Last gear of a robot vacuum's wheel drive: it turns the wheel's axle. Heights are from the gearbox face, along the axle.
- Meshes with a PA6 pinion: 12 teeth, module 0.8, profile shift +0.35, centre distance 16.8 mm, height 2.15 to 8.4 mm.
- Sits on a steel axle with a straight knurl, drawn 4.2 mm across and 4.32 mm over its crests, from 2.6 to 9.5 mm. Below it is a collar 7 mm across, with its top at 2.6 mm.
- A bronze bush faces it at 10.2 mm. The gear takes the axle's thrust there, 15 N, with 0.3 mm of float.
- Gearbox floor at 1.6 mm; another gear passes above 8.4 mm, no nearer than 5.8 mm to the axle's centre.
- Torque: 0.145 N m running, 0.91 N m stalled, both ways.
- 600,000 pieces yearly.

Stall puts 0.91 / 0.012 = 76 N on the teeth, so strength decides the material. Acetal homopolymer, at 70 MPa, is strong for a moulded gear and differs from the PA6 pinion. With one tooth taking everything I estimate 65 MPa at the root, which is close and must be tested.

The centre distance gives 30 teeth. They are 5.4 mm wide, from 2 to 7.4 mm, and each gap between them is one full round, to keep the root stress down.

The gear is injection moulded and dished on both faces to a 2 mm web in the middle, so it shrinks evenly. A 4.13 mm bore grips the knurl over 6.6 mm and is pressed down to the collar, which sets its height without a gauge. The 7.6 mm hub rises to 9.9 mm, so its end is the thrust face and leaves the 0.3 mm of float.

CAD program (build123d, mm):

```python
"""Output gear."""

import math
from build123d import *

def polar(start, length, angle):
    """The point that lies at a length and an angle from another."""
    return start[0] + length * math.cos(math.radians(angle)), start[1] + length * math.sin(math.radians(angle))


AXLE = (0, 0)
MESH_4 = (0.8, 12, 30)
MESH_1 = (0.4, 13, 48)
SHIFT = 0.35  # profile shift: plus on pinions, minus on wheels
SWELL_SHIFT = 0.1  # more minus on the first gear's wheel, whose PA6 swells toward the motor's pinion
THINNING = 0.06  # each gear's share of the backlash
PRESSURE_ANGLE = 20
ROOT_FILLET = 0.45  # on the pinions, in modules; the wheels' roots are one full round, and both run into the flanks without a corner
LOW_PLANE = (2, 7.4)
GEAR_RIM = 2.7  # under the roots, in modules
WALL = 1.6
SIDE_WALL = 2.0
INSIDE_R = 0.5
DRAFT = 1
LEAD_IN = 0.3
UPPER_BUSH = 10.2
COLLAR_T = 1
COLLAR_TOP = WALL + COLLAR_T
AXLE_FLOAT = 0.3  # between the gear's hub and the upper bush
GEAR_SEAT = 4.13
OUTPUT_HUB, OUTPUT_TOP = 7.6, UPPER_BUSH - AXLE_FLOAT


def turned(profile, at=AXLE, rounded=()):
    """A profile (r, z) revolved about the upright axis at a place; the corners listed in rounded get a fillet."""
    face = Face(Wire.make_polygon([(r, 0, z) for r, z in profile]))
    if rounded:
        face = face.fillet_2d(INSIDE_R, [face.vertices().sort_by_distance((r, 0, z))[0] for r, z in rounded])
    return Solid.revolve(face, 360, Axis.Z).moved(Location((*at[:2], 0)))


def lean(height, draft=DRAFT):
    """How far a drafted wall leans over a height."""
    return abs(height) * math.tan(math.radians(draft))


def post(at, d, root, tip, draft=DRAFT):
    """A round boss, or the pin of a hole: d across at its tip, and wider toward its root."""
    return turned([(0, root), (d / 2 + lean(tip - root, draft), root), (d / 2, tip), (0, tip)], at)


def bore(at, d, mouth, end, draft=0.0):
    """A seat with a lead-in at its mouth, d across at its end."""
    r, inward = d / 2 + lean(end - mouth, draft), math.copysign(LEAD_IN, end - mouth)
    return turned([(0, mouth), (r + LEAD_IN, mouth), (r, mouth + inward), (d / 2, end), (0, end)], at)


def tip_radius(module, teeth, shift):
    return module * (teeth / 2 + 1 + shift)


def root_radius(module, teeth, shift):
    return module * (teeth / 2 - 1.25 + shift)


def toothed(module, teeth, shift, z):
    """The face of an involute spur gear with rounded roots and a tooth on +X."""
    alpha = math.radians(PRESSURE_ANGLE)
    base, tip, root = module * teeth / 2 * math.cos(alpha), tip_radius(module, teeth, shift), root_radius(module, teeth, shift)
    thickness = module * (math.pi / 2 + 2 * shift * math.tan(alpha)) - THINNING

    def half_angle(r):
        roll = math.acos(min(base / r, 1))
        return math.degrees(thickness / (module * teeth) + math.tan(alpha) - alpha - math.tan(roll) + roll)

    def fillet_ends(radius):
        """The circle on which a fillet meets the flank, and how far from the tooth's middle it meets the root."""
        centre = root + radius
        if math.hypot(base, radius) > centre:  # inside the base circle the flank is radial
            return math.sqrt(centre**2 - radius**2), half_angle(base) + math.degrees(math.asin(radius / centre))
        return math.hypot(base, math.sqrt(centre**2 - base**2) - radius), half_angle(centre) + math.degrees(radius / base)

    radius = ROOT_FILLET * module
    while shift < 0 and fillet_ends(radius)[1] < 180 / teeth:  # a wheel's two fillets grow until they are one
        radius += 0.001
    foot, toe = fillet_ends(radius)
    radii = [foot + (tip - foot) * k / 4 for k in range(5)]
    edges = []
    for k in range(teeth):
        def point(r, angle, tooth=k):
            return Vector(*polar(AXLE, r, 360 * tooth / teeth + angle), z)
        start, middle, end = point(foot, half_angle(foot)), point(root, 180 / teeth), point(foot, -half_angle(foot), k + 1)
        edges += [
            Edge.make_spline([point(r, -half_angle(r)) for r in radii]),
            Edge.make_three_point_arc(point(tip, -half_angle(tip)), point(tip, 0), point(tip, half_angle(tip))),
            Edge.make_spline([point(r, half_angle(r)) for r in reversed(radii)]),
        ]
        if toe < 180 / teeth:
            land = Edge.make_three_point_arc(point(root, toe), middle, point(root, -toe, k + 1))
            edges += [Edge.make_tangent_arc(land @ 0, -(land % 0), start), land, Edge.make_tangent_arc(land @ 1, land % 1, end)]
        else:
            edges.append(Edge.make_three_point_arc(start, middle, end))
    return Face(Wire(edges))


def wheel_shift(mesh):
    return -SHIFT - SWELL_SHIFT if mesh == MESH_1 else -SHIFT


def rim_radius(mesh):
    """Inside a gear wheel's rim."""
    return root_radius(mesh[0], mesh[2], wheel_shift(mesh)) - GEAR_RIM * mesh[0]


def dish(mesh, hub_d, face, floor):
    """The recess between a gear wheel's hub and its rim."""
    rim, side = rim_radius(mesh), lean(face - floor, 5)
    corners = [(rim - side, floor), (hub_d / 2 + side, floor)]
    return turned([(hub_d / 2, face), (rim, face), *corners], rounded=corners)


low, high = LOW_PLANE
with BuildPart() as gear:
    extrude(toothed(MESH_4[0], MESH_4[2], -SHIFT, low), amount=high - low)
    add([dish(MESH_4, OUTPUT_HUB, face, (low + high + side * SIDE_WALL) / 2) for face, side in ((low, -1), (high, 1))], mode=Mode.SUBTRACT)
    add(post(AXLE, OUTPUT_HUB + 1, low, COLLAR_TOP), mode=Mode.SUBTRACT)
    add(post(AXLE, OUTPUT_HUB - 2 * lean(OUTPUT_TOP - high), high, OUTPUT_TOP))
    add(bore(AXLE, GEAR_SEAT, COLLAR_TOP, OUTPUT_TOP), mode=Mode.SUBTRACT)

result = gear.part
```
